This is the see-through vessel of a salad spinner, holding at least 4 litres. Heights are from the table and radii from the upright axis. A basket of 102 mm radius at 135 mm high spins inside it on a socket whose rounded roof, of 4.9 mm radius, peaks at 25 mm; the basket's foot hangs at 7.5 mm, at 73 mm radius. A lid rests at 142.5 mm, with a skirt of 112.4 mm radius reaching 8.5 mm down inside. Two opposed hooks on the lid, each 34 mm wide, reach in to 117.5 mm radius, with upper faces 2.2 to 3.3 mm below the lid's seat, and carry 55 N of lift together. Each has four notches, 4° apart and cut out to 120.4 mm, through which the bowl must resist 3.8 N m either way. Below, a soft ring 5 mm high spans radii 78.5 to 85.5 mm; its groove, at 82 mm, is 1.4 mm wide, 3.2 mm deep and wider outward below 3.4 mm. Hand washed at 55 °C; 200,000 a year.

The contents must show, so I mould the bowl in clear SAN with a polished outside and an even wall of about 2.2 mm. It holds 4.8 litres and leaves about 10 mm round the basket's rim. The pivot rises from the floor to 25 mm and is hollow, to keep its wall even. Its tip has a 4.3 mm radius, smaller than the socket's 4.9 mm, so contact stays near the axis and friction acts on a short arm.

The flange runs out to 120.1 mm, which gives the hooks 2.6 mm of reach under it. Ten ribs below it stand out to 119.4 mm, 1.9 mm into the depth of the hooks' notches, and stop the lid from turning. Where no rib meets a notch, the lid first turns, by up to 18°, until a rib meets a hook's end. At 119 mm radius, 3.8 N m is only 32 N.

Under the floor a tongue 1.8 mm thick squeezes into the soft ring's groove. A 0.4 mm barb round its outside catches below the groove's neck. That barb is the one undercut, and two slides form it.

CAD program (FreeCAD, mm):

```python
"""Bowl."""

import math

import FreeCAD as App
import Part
from FreeCAD import Vector

CORNER = 0.6  # radius on the rim's edges; the corner under the flange has twice this
RIM_Z = 142.5
FLANGE_R = 120.1
FLANGE = 2.2
BOWL_OUTSIDE = [(76, 2), (78, 5), (85.5, 5), (94.2, 11.4, 99, 21), (108.5, 70, 115, RIM_Z - FLANGE)]
BOWL_INSIDE = [(112.9, RIM_Z), (106.3, 70.3, 96.8, 21.5), (92.5, 12.8, 85, 7.2), (76.8, 7.2), (74.8, 4.2)]
PIVOT_Z = 25
DOME_EDGE_R, DOME_H = 4.1, 3
DOME_R = (DOME_EDGE_R**2 + DOME_H**2) / (2 * DOME_H)
DOME_HALF = math.atan2(DOME_H, DOME_EDGE_R)  # half the angle from the top to the dome's edge
DOME_MID = (DOME_R * math.sin(DOME_HALF), PIVOT_Z - DOME_R * (1 - math.cos(DOME_HALF)))
PIVOT_OUTSIDE = [(13, 4.2), (10.1, 5.2, 8.4, 7.7), (DOME_EDGE_R, PIVOT_Z - DOME_H), (*DOME_MID, 0, PIVOT_Z)]
PIVOT_INSIDE = [(0, PIVOT_Z - 2.4), (1.7, PIVOT_Z - 2.4), (6.3, 7), (8.8, 3.4, 13, 2)]
RIM_RIBS, RIM_RIB_ANGLE, RIM_RIB_R, RIM_RIB_DEPTH, RIM_RIB_W, RIM_RIB_Z = 10, -83.5, 119.4, 6, 2.4, 132  # the lid's hooks key on these
FOOT_RIBS, FOOT_RIB_ANGLE, FOOT_RIB_W = 8, -65, 1.4
RING_IN = 78.5
RING_H = 5
FOOT_R = 82
FOOT_W = 1.8
FOOT_H = 3
FOOT_BARB, FOOT_BARB_Z = 0.4, 3.4  # round the tongue's outside

Z_AXIS = Vector(0, 0, 1)


def outline(*points):
    """A closed outline of lines and arcs."""
    edges = []
    start = Vector(points[0][0], 0, points[0][1])
    here = start
    for step in points[1:]:
        end = Vector(step[-2], 0, step[-1])
        if len(step) == 4:
            edges.append(Part.Arc(here, Vector(step[0], 0, step[1]), end).toShape())
        else:
            edges.append(Part.makeLine(here, end))
        here = end
    edges.append(Part.makeLine(here, start))
    return Part.Face(Part.Wire(edges))


def about_foot(*points):
    """A section given as (outward from the foot's radius, height)."""
    return outline(*[(FOOT_R + x, z) for x, z in points])


def rings(shape, z):
    """The full circles at a height."""
    return [e for e in shape.Edges if len(e.Vertexes) == 1 and abs(e.Vertexes[0].Z - z) < 0.1]


def rib_section(inset, z):
    """The rim rib's rounded rectangle, drawn in all round by inset."""
    radius = RIM_RIB_W / 2 - 0.05 - inset
    x = RIM_RIB_DEPTH / 2 - inset - radius
    y = RIM_RIB_W / 2 - inset - radius
    arcs = [
        Part.makeCircle(radius, Vector(cx, cy, z), Z_AXIS, angle, angle + 90)
        for cx, cy, angle in ((x, y, 0), (-x, y, 90), (-x, -y, 180), (x, -y, 270))
    ]
    edges = []
    for arc, following in zip(arcs, arcs[1:] + arcs[:1]):
        edges += [arc, Part.makeLine(arc.Vertexes[-1].Point, following.Vertexes[0].Point)]
    return Part.Wire(edges)


def polar(shape, radius, start, count):
    """Copies of a shape spaced evenly round the Z axis."""
    moved = shape.translated(Vector(radius, 0, 0))
    return [moved.rotated(Vector(0, 0, 0), Z_AXIS, start + i * 360 / count) for i in range(count)]


under = RIM_Z - FLANGE
bowl = outline(
    *PIVOT_INSIDE, *BOWL_OUTSIDE, (FLANGE_R, under), (FLANGE_R, RIM_Z), *BOWL_INSIDE, *PIVOT_OUTSIDE
).revolve(Vector(0, 0, 0), Z_AXIS, 360)
bowl = bowl.makeFillet(2 * CORNER, [e for e in rings(bowl, under) if e.Vertexes[0].X < FLANGE_R - 1])
bowl = bowl.makeFillet(
    CORNER,
    rings(bowl, RIM_Z) + [e for e in rings(bowl, under) if e.Vertexes[0].X > FLANGE_R - 0.1],
)

half, tip = FOOT_W / 2, RING_H - FOOT_H  # barbed tongue
tongue = about_foot(
    (-half, RING_H + 0.5),
    (half, RING_H + 0.5),
    (half, FOOT_BARB_Z),
    (half + FOOT_BARB, FOOT_BARB_Z - 0.2),
    (half - 0.3, tip),
    (0.1 - half, tip),
).revolve(Vector(0, 0, 0), Z_AXIS, 360)

# ribs under the flange
draft = (under - RIM_RIB_Z) * math.tan(math.radians(1))
rib = Part.makeLoft([rib_section(0, under), rib_section(draft, RIM_RIB_Z)], True, True)
rim_ribs = polar(rib, RIM_RIB_R - RIM_RIB_DEPTH / 2, RIM_RIB_ANGLE, RIM_RIBS)

# gussets round the sunken floor
gusset = Part.makeBox(2.4, FOOT_RIB_W, FOOT_H, Vector(-1.2, -FOOT_RIB_W / 2, BOWL_OUTSIDE[0][1] + 0.3))
gussets = polar(gusset, RING_IN - 1.5, FOOT_RIB_ANGLE, FOOT_RIBS)

result = bowl.multiFuse([tongue] + rim_ribs + gussets)
Part.show(result)
```
